This shaft couples a gearmotor to a pinion in a valve drive, and lets a handwheel take over. Heights are from the pinion's underside.

- Motor: 10 mm shaft, reaching up to 17 mm, with a 4 × 4 × 12 key from −11.5 to 0.5 mm. The motor's pilot ends at −12 mm, at the bottom of a 42 mm bore in the housing. A 5 mm hole through the housing's side meets this bore at −5.5 mm, for reaching a set screw. Torque 5.5 N·m.
- The pinion (bore 18, height 13) and the handwheel above it (bore 18, from 23 to 37 mm) turn freely on this part, which also holds the pinion up.
- Two sprung 5 mm pins, opposite each other on a 33 mm circle, reach down to −4 mm. The shaft drives them, and must catch them within a quarter turn from any angle.
- For hand use the wheel rises 5.5 mm and must still be guided.
- A 1.5 mm washer that must not turn lies at 37 mm. An M10 nut above it travels 5.5 mm, up to a retaining washer at 51.5 mm, held by an M4 screw.
- 300 a year.

One stepped shaft does it all, turned from both ends in C45. An 11 mm flange of 40 mm diameter carries the pinion, turns inside the 42 mm bore and stays 1 mm above the motor's pilot. Four gaps, 10 mm wide, are milled through it, leaving four jaws. The 5 mm pins drop into them easily, and the next gap is never more than a quarter turn away. Each pin takes 5.5/(2 × 0.0165) = 167 N.

The 17.95 mm journal reaches to 34.5 mm. With the wheel raised, 6 mm of its bore still runs on it. Above are a thread relief and an M10 stud with a flat, which stops the washer from turning. The stud's end is tapped M4 for the retaining screw.

The motor's bore is 30 mm deep. Its keyway is blind, so it is cut with a slotting tool, and a 5 mm cross hole gives the tool somewhere to run out. An M4 set screw through a jaw bears on the key, and is tightened through the hole in the housing's side.

CAD program (build123d, mm):

```python
"""Clutch shaft. Keyed on the gearmotor; pinion and handwheel run on it, and the wheel's sprung pins drop between its jaws.

z = 0 is the flange's underside, 11 mm below the pinion's."""

from build123d import *

PITCH = {2: 0.4, 3: 0.5, 4: 0.7, 5: 0.8, 6: 1, 8: 1.25, 10: 1.5, 12: 1.5}
CORE = {2: 1.6, 3: 2.5, 4: 3.3, 5: 4.2, 6: 5, 8: 6.8, 10: 8.5, 12: 10.5}
RELIEF_D, RELIEF_W = {6: 4.4, 10: 7.8, 16: 11}, {6: 2, 10: 2.5, 16: 8}
RUN = 0.05
KEY_W = 4
KEYWAY = 1.8
SHAFT_D = 10
CLUTCH_D = 40
CLUTCH_T = 11
JOURNAL_D = 18
JOURNAL_TOP = 45.5
STUD_TOP = 62.5
STUD_FLAT = 4
CLUTCH_BORE_DEPTH, CLUTCH_KEYWAY_L, RUN_OUT_D = 30, 15, 5
JAW_GAP, JAW_CIRCLE, JAWS = 10, 31, 4  # gaps in the clutch shaft's flange
KEEPER_THREAD = 8


def tapped(d, depth):
    """A blind thread, with its core hole, at the current places."""
    Hole(d / 2, depth)
    Hole(CORE[d] / 2, depth + 1.5 * PITCH[d])


def steps(start, *lengths):
    """A stepped round along z, from start through each (diameter, end)."""
    for d, end in lengths:
        with Locations((0, 0, (start + end) / 2)):
            Cylinder(d / 2, abs(end - start))
        start = end


def rim(builder, end):
    """The largest circle at the top (-1) or the bottom (0) of a round piece."""
    return builder.edges().filter_by(GeomType.CIRCLE).group_by(Axis.Z)[end].sort_by(SortBy.RADIUS)[-1]


def keyway(width, reach, length):
    """A slot beside the z axis, toward +x, cut that length each way from z = 0."""
    Box(reach, width, 2 * length, align=(Align.MIN, Align.CENTER, Align.CENTER), mode=Mode.SUBTRACT)


with BuildPart() as p:
    steps(0, (CLUTCH_D, CLUTCH_T), (JOURNAL_D - RUN, JOURNAL_TOP), (RELIEF_D[10], JOURNAL_TOP + RELIEF_W[10]), (10, STUD_TOP))
    chamfer(rim(p, -1), 1)
    Hole(SHAFT_D / 2, CLUTCH_BORE_DEPTH)
    keyway(KEY_W, SHAFT_D / 2 + KEYWAY, CLUTCH_KEYWAY_L)
    with Locations(Pos(JOURNAL_D / 2, 0, CLUTCH_KEYWAY_L) * Rot(Y=90)):  # the blind keyway runs out in it
        Hole(RUN_OUT_D / 2, JOURNAL_D / 2)
    with BuildSketch(), PolarLocations(CLUTCH_D / 2, JAWS, 180 / JAWS):
        SlotCenterToCenter(CLUTCH_D - JAW_CIRCLE, JAW_GAP)
    extrude(amount=CLUTCH_T, mode=Mode.SUBTRACT)
    with Locations((0, 0, STUD_TOP)):
        tapped(4, KEEPER_THREAD)
    with Locations(Pos(CLUTCH_D / 2, 0, CLUTCH_T / 2) * Rot(Y=90)):
        Hole(4 / 2, CLUTCH_D / 2)
    with Locations((STUD_FLAT, 0, JOURNAL_TOP)):
        Box(JOURNAL_D, JOURNAL_D, STUD_TOP, align=(Align.MIN, Align.CENTER, Align.MIN), mode=Mode.SUBTRACT)

result = p.part
```
